- Shows a servo motor's ratings for the life of the machine; one size for a series of five motors.
- 100,000 a year.
- Smallest motor: a painted aluminium side face, flat over 29 × 49 mm.
- The two largest motors: a painted pad on top, at least 40 mm wide and 48 mm long. A 4 mm dowel hole on its centreline should be covered.
- Oil mist, cleaning and a warm housing.
- It may stand at most 0.5 mm out of the face.

The smallest motor's side face sets the size: 32 × 22 mm fits its 49 × 29 mm with room on every edge. The same label fits across the large motors' pads, where it also covers the dowel hole.

PET film with its own adhesive needs no rivets, whose holes would open a sealed housing. At 0.1 mm it adds next to nothing to the motor's width. The corners are rounded to 1 mm, because a sharp corner is the first to lift when the motor is wiped. The outline is cut on a steel-rule die.

The model, in FreeCAD:

```python
"""Rating label."""

import FreeCAD as App
import Part
from FreeCAD import Vector

LABEL = (32, 22, 0.1)


def make_label():
    label = Part.makeBox(*LABEL, Vector(-LABEL[0] / 2, -LABEL[1] / 2, 0))
    corners = [e for e in label.Edges if abs(e.CenterOfMass.z - LABEL[2] / 2) < 1e-6]
    return label.makeFillet(1, corners)


result = make_label()
Part.show(result)
```
